A servo motor's rear shield carries bearing, encoder, cap and power connector. At z = 0 it meets a cross-shaped shell, 96 mm over 60 mm arms, with an 85 mm bore that holds a stack of laminations up to z = -2.8, a 6 mm pin at (41, -23) and M5 screws at (41, 23) and its quarter turns, ending at z = 18.5. A 35 mm bearing sits at z = 16 to 27 with a 2 mm spring behind it, and a 13 mm shaft runs on. Winding parts 79.4 mm across reach z = 6.7, a 78 mm wiring ring with a 54 mm bore reaches z = 10.7, and its sensor well (at 0°) and lead comb (at 90°) reach z = 15.7. The connector needs a flat at y = 49, centred at z = 15, with a 16 mm lead hole and four M3 on a 22.6 mm square. At z = 33 come a 57 mm cap bore and four M4 on radius 35 (40, 140, 220, 320°). At z = 36 sit the encoder's flexure, with two M3 at (±24.5, 0), and the spacers of a circuit board, with four M2.5 on radius 24 (105, 160, 292, 340°). An earth lead ends inside; sensor leads pass rearward. Loads are 130 N across and 85 N along; IP64; 20,000 a year.

Three sides of this piece carry interfaces round a hollow, which suits an A380 die casting, machined at its fits.

An 84.96 mm collar, 1.9 mm long, centres it in the shell. The bearing slides in a 35.02 mm seat, so the spring can push it, and the seat runs on to the wall at z = 29 to give the spring its 2 mm. A 42 mm hub surrounds the seat. Ribs 3.5 mm thick tie it to the bosses of the cap screws, since the wall itself is only 4 mm, and 3.5 mm round the hub.

Threads for the long M5 screws begin at z = 10 and run 11 mm deep, so 8.5 mm engages. Holes cored in front of them save long drilling. The rear face carries a 56.9 mm pilot, 3 mm high, for the cap. A boss inside takes an M4 earth screw, and a 5 mm hole beside the pilot's well takes a grommet for the sensor leads. The outline narrows toward the rear as draft.

The part in build123d (millimetres):

```python
"""Rear shield."""

import math
from functools import cache
from build123d import *

REAR_Z = 132
GASKET_Z = 165
REAR_L = GASKET_Z - REAR_Z
HALF = 48
ARM = 30
NOTCH_R, SHELL_NOTCH_R = 6, 8.5
EDGE_R = 2
STOCK = 0.5  # on machined faces
LEAD_IN = 0.5
CAST_R = 1.5
BOSS_DRAFT = 4
CORED_LEAD_D = 3.9  # under an M5 core hole
PITCH = {2.5: 0.45, 3: 0.5, 4: 0.7, 5: 0.8, 6: 1, 8: 1.25}
RECESS_DRAFT = 3
HUB_BOSS_D = 9
LONG_SCREW_X, LONG_SCREW_Y = 41, 23
WEB_T = 4
RIB_T, RIB_H = 3.5, 8
SPIGOT_PLAY = 0.04
ROOM_D, ARM_ROOM, ARM_ROOM_W, ARM_ROOM_R = 80.5, 45, 32, 4  # room round the winding heads
PIN_D = 6
PIN_DEPTH = 5
SHELL_BORE = 85
COLLAR_L, COLLAR_LEAD_IN = 1.9, 0.3  # leaves 0.9 behind the stack, whose height varies by a sheet
REAR_SECTIONS = [(-STOCK, HALF, ARM, SHELL_NOTCH_R, EDGE_R), (REAR_L / 2, 47.6, 29.65, SHELL_NOTCH_R, 2.6), (REAR_L + STOCK, 46.9, 29.2, 9, 4)]
REAR_EDGE_R = 3
PAD_W, PAD_L, PAD_Y = 32, 30, 49
LEAD_HOLE_D, LEAD_HOLE_DEPTH, LEAD_WAY_W, PAD_UNDERSIDE = 16, 12, 14, 40.4
REAR_HUB_D, REAR_HUB_Z, REAR_HOLE_D = 42, 14, 18
CAP_PILOT_D, CAP_PILOT_H, CAP_PILOT_BORE = 57, 3, 51
TIE_THREAD, CAP_THREAD, PAD_THREAD, EARTH_THREAD = 11, 8, 6, 8
TIE_THREAD_Z, TIE_HOLE_D = 10, 7
EARTH_R, EARTH_ANGLE, EARTH_Z = 32, 165, 19
GROMMET_R, GROMMET_D = 33, 5
CAP_SCREW_R = 35
CAP_SCREW_ANGLES = (40, 140, 220, 320)
REAR_BEARING = (15, 35, 11)
REAR_SEAT_D = REAR_BEARING[1] + 0.02
FLEXURE_FOOT = (19.6, -14.7)
FLEXURE_SCREW_R = math.hypot(*FLEXURE_FOOT)
BOARD_SCREW_R, BOARD_SCREW_ANGLES = 24, (105, 160, 292, 340)
CONNECTOR_Z = 147
BASE_SCREWS = 22.6


def lean(depth, angle):
    return depth * math.tan(math.radians(angle))


def polar(r, angle):
    return r * math.cos(math.radians(angle)), r * math.sin(math.radians(angle))


def four(x, y):
    return [(x, y), (-y, x), (-x, -y), (y, -x)]


def drill_depth(d, thread):
    return thread + 3 * PITCH[d]


FLANGE_SCREWS = four(LONG_SCREW_X, -LONG_SCREW_Y)
TIE_SCREWS = four(LONG_SCREW_X, LONG_SCREW_Y)
PINS = FLANGE_SCREWS[:1]
CAP_SCREWS = [polar(CAP_SCREW_R, angle) for angle in CAP_SCREW_ANGLES]
FLEXURE_SCREWS = four(FLEXURE_SCREW_R, 0)[::2]
BOARD_SCREWS = [polar(BOARD_SCREW_R, angle) for angle in BOARD_SCREW_ANGLES]
CONNECTOR_SCREWS = four(BASE_SCREWS / 2, BASE_SCREWS / 2)
EARTH = polar(EARTH_R, EARTH_ANGLE)
GROMMET = (GROMMET_R, 0)
FORWARD = Rot(0, 180, 0)


def turns(angles):
    return [Rot(0, 0, angle) for angle in angles]


def turned_by(corners, angle):
    c, s = polar(1, angle)
    return [(x * c - y * s, x * s + y * c, *rest) for x, y, *rest in corners]


def outline(corners, plane=Plane.XY):
    """A closed outline through corners (x, y), or (x, y, radius) where they are rounded."""
    backward = sum(a[0] * b[1] - a[1] * b[0] for a, b in zip(corners, corners[1:] + corners[:1])) < 0
    with BuildSketch(plane) as sketch:
        Polygon(*[c[:2] for c in (corners[::-1] if backward else corners)], align=None)
        for radius in sorted({c[2] for c in corners if len(c) == 3}):
            fillet([v for v in sketch.vertices() if any(c[2:] == (radius,) and math.dist((v.X, v.Y), c[:2]) < 1e-4 for c in corners)], radius)
    return sketch.sketch


def half_section(*corners):
    """An outline of corners (r, z), to be revolved about the axis."""
    return outline(list(corners), Plane.XZ)


def disc(d):
    with BuildSketch() as sketch:
        Circle(d / 2)
    return sketch.sketch


def patch(x0, x1, y0, y1, radius):
    with BuildSketch() as sketch:
        with Locations(((x0 + x1) / 2, (y0 + y1) / 2)):
            RectangleRounded(x1 - x0, y1 - y0, radius)
    return sketch.sketch


def spoke(r0, r1, width):
    with BuildSketch() as sketch:
        SlotCenterPoint(((r0 + r1) / 2, 0), (r1, 0), width)
    return sketch.sketch


def cross(half=HALF, arm=ARM, notch=NOTCH_R, edge=EDGE_R):
    return [c for k in range(4) for c in turned_by([(half, arm, edge), (arm, arm, notch), (arm, half, edge)], 90 * k)]


def drafted(sketch, start, end, angle, tip=0):
    """The sketch drawn out from z = start to z = end, narrowing by the draft angle, with an edge radius at its tip."""
    way = math.copysign(1, end - start)
    with BuildPart() as prism:
        extrude(Pos(0, 0, start) * sketch, end - start)
        draft([f for f in prism.faces() if abs(f.normal_at().Z) < 0.5], Plane((0, 0, start), z_dir=(0, 0, way)), angle)
        if tip:
            fillet(prism.edges().filter_by_position(Axis.Z, end - 0.01, end + 0.01), tip)
    return prism.part


def drilled(d, depth):
    """A blind hole down from z = 0 with the drill's point."""
    with BuildPart() as hole:
        revolve(half_section((0, 0), (d / 2, 0), (d / 2, -depth), (0, -depth - lean(d / 2, 20))), Axis.Z)
    return hole.part


def tapped(d, thread):
    with BuildPart() as hole:
        add(drilled(d - PITCH[d], drill_depth(d, thread)))
        extrude(disc(d), -thread)
    return hole.part


def winding_room(mouth, floor, angle, top=((ARM_ROOM, ARM_ROOM_W),)):
    """The room round a winding head: a bore with a bay in each arm."""
    with BuildPart() as room:
        add(drafted(disc(ROOM_D), mouth, floor, angle, 1))
        for turn, reach, width in [(90, *bay) for bay in top] + [(turn, ARM_ROOM - 1, ARM_ROOM_W) for turn in (0, 180, 270)]:
            add(drafted(patch(ROOM_D / 4, reach, -width / 2, width / 2, ARM_ROOM_R), mouth, floor, angle, 1), rotation=(0, 0, turn))
    return room.part


def collar_cut(bore):
    r = (bore - SPIGOT_PLAY) / 2
    return [(r - COLLAR_LEAD_IN, -COLLAR_L), (r, COLLAR_LEAD_IN - COLLAR_L), (r, 0), (58, 0)]


COLLAR_CUT = collar_cut(SHELL_BORE)
REAR_WALL_Z = REAR_L - WEB_T
REAR_SEAT_CUT = [(REAR_SEAT_D / 2 + LEAD_IN, REAR_HUB_Z), (REAR_SEAT_D / 2, REAR_HUB_Z + 1), (REAR_SEAT_D / 2, REAR_WALL_Z), (REAR_HOLE_D / 2 - 0.5, REAR_WALL_Z)]
CAP_PILOT_R = CAP_PILOT_D / 2 - 0.05
CAP_PILOT_CUT = [(CAP_PILOT_R - LEAD_IN, REAR_L + CAP_PILOT_H), (CAP_PILOT_R, REAR_L + CAP_PILOT_H - LEAD_IN), (CAP_PILOT_R, REAR_L), (58, REAR_L)]
PAD = Plane((0, PAD_Y, CONNECTOR_Z - REAR_Z), x_dir=(1, 0, 0), z_dir=(0, 1, 0))


@cache
def rear_shield_casting():
    back, pilot = REAR_L + STOCK, REAR_L + CAP_PILOT_H + STOCK
    with BuildSketch() as well:
        Circle(CAP_PILOT_BORE / 2)
        for places in (FLEXURE_SCREWS, BOARD_SCREWS):
            with Locations(*places):
                Circle(3.5, mode=Mode.SUBTRACT)
        offset(amount=-CAST_R)
        offset(amount=CAST_R)
    with BuildPart() as casting:
        loft([outline(cross(*sizes), Plane.XY.offset(z)) for z, *sizes in REAR_SECTIONS])
        fillet(casting.faces().sort_by(Axis.Z)[-1].edges(), REAR_EDGE_R)
        add(drafted(patch(-PAD_W / 2, PAD_W / 2, ROOM_D / 2, PAD_Y + 0.8, 1), -STOCK, PAD_L, 1))
        add(drafted(disc(SHELL_BORE + 2 * STOCK), -STOCK, -STOCK - COLLAR_L, RECESS_DRAFT))
        add(winding_room(-STOCK - COLLAR_L, REAR_WALL_Z, 1.8, ((ARM_ROOM, LEAD_WAY_W), (PAD_UNDERSIDE, ARM_ROOM_W + 3))), mode=Mode.SUBTRACT)
        add(drafted(patch(-PAD_W / 2 - 2, PAD_W / 2 + 2, ROOM_D / 4, HALF, 1), -STOCK - COLLAR_L, -STOCK, 7), mode=Mode.SUBTRACT)
        # Bearing hub with ribs to the bosses of the cap screws
        seat, foot = REAR_SEAT_D / 2 - 0.3, REAR_HUB_D / 2 + 0.7
        revolve(half_section((0, REAR_WALL_Z + 1), (foot + 2, REAR_WALL_Z + 1), (foot + 2, REAR_WALL_Z), (foot, REAR_WALL_Z, CAST_R),
                             (REAR_HUB_D / 2, REAR_HUB_Z, 0.8), (seat, REAR_HUB_Z),
                             (seat - 0.65, REAR_WALL_Z - STOCK, 0.8), (0, REAR_WALL_Z - STOCK)), Axis.Z)
        with Locations(*turns(CAP_SCREW_ANGLES)):
            add(drafted(spoke(REAR_HUB_D / 2, CAP_SCREW_R, RIB_T), REAR_WALL_Z, REAR_WALL_Z - RIB_H, BOSS_DRAFT))
            add(drafted(patch(CAP_SCREW_R - 4.4, ROOM_D / 2 + 2, -4.4, 4.4, 3), REAR_WALL_Z, EARTH_Z, RECESS_DRAFT))
        with Locations(EARTH):
            add(drafted(disc(HUB_BOSS_D + 1), REAR_WALL_Z, EARTH_Z, RECESS_DRAFT))
        # Pilot for the cap, with seats for the flexure and the board's spacers
        add(drafted(disc(CAP_PILOT_D + 2 * STOCK + 0.2), back, pilot, RECESS_DRAFT))
        add(drafted(well.sketch, pilot, REAR_L - STOCK, 5, 0.8), mode=Mode.SUBTRACT)
        add(drafted(disc(REAR_HOLE_D), REAR_WALL_Z - STOCK, REAR_L - STOCK, 5), mode=Mode.SUBTRACT)
        # Cored holes in the arms
        with Locations(*TIE_SCREWS):
            add(drafted(disc(TIE_HOLE_D), -STOCK, TIE_THREAD_Z, 3.1), mode=Mode.SUBTRACT)
            add(drafted(disc(CORED_LEAD_D), TIE_THREAD_Z, REAR_WALL_Z - 4, 2.2), mode=Mode.SUBTRACT)
        for place in FLANGE_SCREWS:
            with Locations(place):
                add(drafted(disc(PIN_D - 0.2 if place in PINS else TIE_HOLE_D), -STOCK, REAR_WALL_Z - 3, 1.9, 0.8), mode=Mode.SUBTRACT)
    return casting.part


with BuildPart() as shield:
    add(rear_shield_casting())
    revolve(half_section((0, -5), (0, -COLLAR_L), *COLLAR_CUT, (58, -5)), Axis.Z, mode=Mode.SUBTRACT)
    revolve(half_section((0, REAR_HUB_Z), *REAR_SEAT_CUT, (0, REAR_WALL_Z)), Axis.Z, mode=Mode.SUBTRACT)
    revolve(half_section((0, REAR_L + 5), (0, REAR_L + CAP_PILOT_H), *CAP_PILOT_CUT, (58, REAR_L + 5)), Axis.Z, mode=Mode.SUBTRACT)
    split(bisect_by=PAD, keep=Keep.BOTTOM)
    with Locations(PAD):
        Hole(LEAD_HOLE_D / 2, LEAD_HOLE_DEPTH)
        with Locations(*CONNECTOR_SCREWS):
            add(tapped(3, PAD_THREAD), mode=Mode.SUBTRACT)
    with Locations(*[Pos(x, y, TIE_THREAD_Z) * FORWARD for x, y in TIE_SCREWS]):
        add(tapped(5, TIE_THREAD), mode=Mode.SUBTRACT)
    with Locations(*[Pos(x, y) * FORWARD for x, y in PINS]):
        add(drilled(PIN_D, PIN_DEPTH), mode=Mode.SUBTRACT)
    with Locations(Pos(*EARTH, EARTH_Z) * FORWARD):
        add(tapped(4, EARTH_THREAD), mode=Mode.SUBTRACT)
    with Locations(*[(x, y, REAR_L) for x, y in CAP_SCREWS]):
        add(tapped(4, CAP_THREAD), mode=Mode.SUBTRACT)
    with Locations(*[(x, y, REAR_L) for x, y in FLEXURE_SCREWS]):
        Hole(3 / 2, WEB_T + 1)  # M3
    with Locations(*[(x, y, REAR_L) for x, y in BOARD_SCREWS]):
        Hole(2.5 / 2, WEB_T + 1)  # M2.5
    with Locations((*GROMMET, REAR_L)):
        Hole(GROMMET_D / 2, WEB_T + 1)

result = shield.part
```
